Please design the plate on which the base motor of a robot arm stands, so that a technician can lift motor and plate out together.

Datum: the face under the motor, on the motor's axis, z down. The motor has a 60 mm square flange, 77 mm over its corners, a pilot 50 mm across and 3 high, four M4 screws on a 70 mm circle and a 14 mm shaft. Below, at z = 6, lies an adapter with an 82 mm bore, 10 mm deep, and four M4 threads on a 94 mm circle. Both patterns lie on the diagonals. Reducer grease fills the space beneath and must not get out. A 14 x 24 x 6 mm shaft seal belongs in the plate. The reducer's Oldham hub takes up a small offset.

Everything leaves upwards through an opening 88 mm wide. Motor torque peaks at 4 N m. Yearly need: 200.

Grease and the 88 mm opening shape this plate; 4 N m is only 21 N on each of its four outer screws.

It is turned from 6061-T6. The spigot goes 6 mm into the adapter and carries an O-ring of 2.5 mm cord in a groove. It is 0.1 mm under its bore so that it pulls out by hand, and the Oldham hub accepts that play. Spigot and seal seat are cut in one chucking; the 50 mm motor pilot is then bored in jaws made to the spigot.

The motor's M4 threads are blind. Their drillings stop 3.4 mm short of the grease side. The outer screws lie on the 94 mm circle, where their 7 mm heads clear the motor's corners by 5 mm, so a key reaches them from above with the motor in place.

The round blank is 102 mm across. Four milled flats bring it to 84 mm, 2 mm clear each side of the opening.

CAD program (FreeCAD, mm):

```python
"""J1 motor plate."""

import math
import FreeCAD as App
import Part
from FreeCAD import Vector

LEAD = 0.5  # lead-in chamfer
SEALED_SLIP = 0.1  # what a spigot that carries an O-ring is smaller than its seat
PITCH = {3: 0.5, 4: 0.7, 5: 0.8, 6: 1, 8: 1.25, 9: 0.75, 10: 1.5, 16: 2}
CLEAR = {3: 3.4, 4: 4.5, 5: 5.5, 6: 6.6, 8: 9, 10: 11}


def polar(r, angle):
    return r * math.cos(math.radians(angle)), r * math.sin(math.radians(angle))


def ring(count, pcd):
    return [polar(pcd / 2, 180 / count + 360 * k / count) for k in range(count)]


def spin(profile):
    """Revolves a half section of (radius, height) corners about the Z axis."""
    points = [Vector(r, 0, z) for r, z in profile]
    face = Part.Face(Part.makePolygon(points + points[:1]))
    return face.revolve(Vector(0, 0, 0), Vector(0, 0, 1), 360)


def sleeve(inner, outer, z0, z1):
    """Half section of a ring between two diameters."""
    a, b = inner / 2, outer / 2
    return [(a, z0), (b, z0), (b, z1), (a, z1)]


def drill(points, d, depth):
    """Cutters for flat-bottomed holes that go up from the XY plane."""
    return [Part.makeCylinder(d / 2, depth, Vector(x, y, 0)) for x, y in points]


FRAME_PILOT, FRAME_PILOT_H, FRAME_PCD, FRAME_SCREW = 50, 3, 70, 4
LIFT = 6  # how far a motor plate sets the motor back from the adapter
SEAL = (14, 24, 6)
SPIGOT_GROOVE = (1.7, 3.15, 2)
J1_PLATE_SIDE, J1_PLATE_D, J1_PLATE_PCD, J1_PLATE_SPIGOT, J1_PLATE_SPIGOT_L = 84, 102, 94, 82, 6
J1_PLATE_T = LIFT + J1_PLATE_SPIGOT_L
TAP_DEPTH = 6.5


def motor_bore(face, end):
    """Seal seat and motor pilot, from the far end to the face on which the motor stands."""
    pilot, seal, step = FRAME_PILOT / 2, SEAL[1] / 2, face + FRAME_PILOT_H + 0.5
    return [(seal, end), (seal, step + LEAD), (seal + LEAD, step), (pilot, step), (pilot, face + LEAD), (pilot + LEAD, face)]


def spigot_profile(seat, root, end):
    r = (seat - SEALED_SLIP) / 2
    return [(r, root), (r, end - LEAD), (r - LEAD, end)]


def spigot_groove(seat, end):
    """The groove of the O-ring on a spigot."""
    land, width, depth = SPIGOT_GROOVE
    return spin(sleeve(seat - 2 * depth, seat + 1, end - land - width, end - land))


J1_PLATE_OUTSIDE = [(J1_PLATE_D / 2, 0), (J1_PLATE_D / 2, LIFT), *spigot_profile(J1_PLATE_SPIGOT, LIFT, J1_PLATE_T)]

part = spin(J1_PLATE_OUTSIDE + motor_bore(0, J1_PLATE_T))
part = part.common(Part.makeBox(J1_PLATE_SIDE, J1_PLATE_SIDE, 3 * J1_PLATE_T,
                                Vector(-J1_PLATE_SIDE / 2, -J1_PLATE_SIDE / 2, -1.5 * J1_PLATE_T)))
part = part.cut(spigot_groove(J1_PLATE_SPIGOT, J1_PLATE_T))

pitch = PITCH[FRAME_SCREW]
taps = ring(4, FRAME_PCD)
part = part.cut(drill(taps, FRAME_SCREW - pitch, TAP_DEPTH + 3 * pitch))
part = part.cut(drill(taps, FRAME_SCREW, TAP_DEPTH))
part = part.cut(drill(ring(4, J1_PLATE_PCD), CLEAR[FRAME_SCREW], LIFT))

result = part.removeSplitter()
Part.show(result)
```
